Design the plate that lies on the upper face of a sloping spruce panel, 40 mm thick, and ties it to a ball joint below the panel's end. Three a year, outdoors.

Datum: middle of the panel's end, y up the slope. The panel is 320 mm wide at y = 0, 484 mm at 75 and 600 mm at 272.

A 70 mm square steel block on the ball joint crosses the plate's level; its front face meets the plate's back at y = 0. The forks that carry the joint swing close below, so beside the block the plate may reach down to y = −40 at most. Two ribs, outside the block at x = 35 to 48 each side, are welded to the plate's back up to y = 212. A bar 292 mm wide, at y = −12.7 to 0, is welded below the plate and takes the end thrust; its front weld needs 10 mm. Two jaws under the panel hang on M12 bolts at x = ±70 and ±140, y = 48.

The panel presses up on the plate's far end with 10 kN. Wind lifts the panel with 12 kN.

The plate is a lever: the jaws pull near the panel's end, and the timber pushes back at the far edge. A long plate keeps that push small, so it runs to y = 272 and widens to 560 mm, just inside the panel.

Past the ribs it must carry the load alone. There 10 kN at 60 mm bends 529 mm of 12.7 mm plate with about 42 MPa, if the whole width carries. S355, laser-cut, does this and welds to bar, ribs and block.

A slot 70.2 mm wide takes the block. In front of the bar the plate keeps a 10 mm land for the weld.

Wind and side force go through twenty-eight 6 mm wood screws, about 430 N each under 12 kN. They stand in four rows from y = 102 to 237, since screws near the end would split the timber. Their holes are countersunk, so the top stays flat. The four 13 mm bolt holes are drilled.

CAD program (build123d, mm):

```python
"""Shoe plate. The origin lies 108 mm down the slope from the panel's end; z = 0 is the plate's upper face, and z runs down toward the timber."""

import math
from typing import NamedTuple
from build123d import *

class Thread(NamedTuple):
    d: float
    pitch: float
    core: float


M3, M4, M5, M6 = Thread(3, 0.5, 2.5), Thread(4, 0.7, 3.3), Thread(5, 0.8, 4.2), Thread(6, 1, 5)
M8, M10, M12, M16 = Thread(8, 1.25, 6.8), Thread(10, 1.5, 8.5), Thread(12, 1.75, 10.2), Thread(16, 2, 14)
CLEARANCE = {M3: 3.4, M4: 4.5, M5: 5.5, M6: 6.6, M8: 9, M10: 11, M12: 13, M16: 17.5}
DRILL_POINT, POINTED_DRILLS = 140, 25  # wider drills are flat-bottomed
LEAD_IN = 0.8
UP, DOWN = (0, 0, 1), (0, 0, -1)


class Holes(NamedTuple):
    """Like holes that enter at spots and run along way."""
    kind: str
    spots: list
    way: tuple
    d: float
    depth: float
    thread: Thread = None
    thread_depth: float = 0
    slope: float = 0


def drilled(spots, way, d, depth):
    return Holes("drilled", spots, way, d, depth)


def point_length(d):
    return d / 2 / math.tan(math.radians(DRILL_POINT / 2)) if d <= POINTED_DRILLS else 0


def flare(length, slope):
    """What a cone gains in radius."""
    return length * math.tan(math.radians(slope))


def cut_holes(table):
    for holes in table:
        r, depth = holes.d / 2, holes.depth
        wall = [(r, 0), (r, depth), (0, depth + (0 if holes.kind in ("recessed", "fitted", "coned") else point_length(holes.d)))]
        if holes.kind == "tapped":
            full = holes.thread_depth
            wall[:2] = [(holes.thread.d / 2, 0), (holes.thread.d / 2, full), (r, full)] + [(r, depth)] * (depth > full)
        if holes.kind in ("fitted", "reamed"):
            wall[:1] = [(r + LEAD_IN, 0), (r, LEAD_IN)]
        if holes.kind == "coned":
            wall[0] = (r + flare(depth, holes.slope), 0)
        cutter = Solid.revolve(Face(Wire.make_polygon([(0, 0, 0), *((x, 0, z) for x, z in wall)])), 360, Axis.Z)
        with Locations(*(Plane(spot, z_dir=holes.way) for spot in holes.spots)):
            add(cutter, mode=Mode.SUBTRACT)


def corners(sketch, *points):
    return [v for v in sketch.vertices() for x, y in points if math.hypot(v.X - x, v.Y - y) < 0.01]


def both_x(*points):
    return [(s * p[0], *p[1:]) for p in points for s in (-1, 1)]


def at_z(points, z):
    return [(x, y, z) for x, y in points]


def about_y(half):
    """A whole outline from the half that lies right of the y axis."""
    return half + [(-x, y) for x, y in half[::-1]]


PLATE = 12.7
SHELL_SLOPE = 55
SHELL_T = 40
SHELL_AT = 108
SHOE_BLOCK = 70
SHOE_TIP, SHOE_END = (48, 68), (280, 380)  # the tip is cut back to clear the forks
SHOE_BAR = 292
WELD_ROOM = 10  # for the 8 mm fillets on both sides of the bar: a land on the plate, a rebate in the timber
JAW_END = (226, 172)
SHOE_BOLTS = [(x, SHELL_AT + 4 * M12.d) for x in (70, 140)]
SHOE_SCREWS = [(x, y) for y in range(210, 346, 45) for x in (-190, -130, -70, 0, 70, 130, 190)]  # they hold the shell down, with 28 kN against 15 kN of factored wind
SHELL_SIN, SHELL_COS = math.sin(math.radians(SHELL_SLOPE)), math.cos(math.radians(SHELL_SLOPE))
SHOE_SLOT = ((SHELL_T / 2 + PLATE) * SHELL_SIN + SHOE_BLOCK / 2) / SHELL_COS  # where the plate's back meets the block's front
SHOE_HEEL = (SHOE_BAR / 2, SHELL_AT - PLATE)
WOOD_SCREW = 6
SHOE_BOLT_HOLES = [drilled(at_z(both_x(*SHOE_BOLTS), 0), UP, CLEARANCE[M12], PLATE)]


def shoe_plate_blank():
    with BuildSketch() as blank:
        slot = SHOE_BLOCK / 2 + 0.1
        Polygon(*about_y([(slot, SHOE_SLOT), (slot, SHOE_TIP[1]), SHOE_TIP, (SHOE_HEEL[0], SHOE_HEEL[1] - WELD_ROOM), JAW_END, SHOE_END]), align=None)
        fillet(corners(blank, *both_x(SHOE_END)), 20)
    return blank.sketch


with BuildPart() as part:
    extrude(shoe_plate_blank(), amount=PLATE)
    with Locations(*(Plane((x, y, 0), z_dir=DOWN) for x, y in SHOE_SCREWS)):
        CounterSinkHole(CLEARANCE[M6] / 2, WOOD_SCREW, counter_sink_angle=90)
    cut_holes(SHOE_BOLT_HOLES)

result = part.part
```
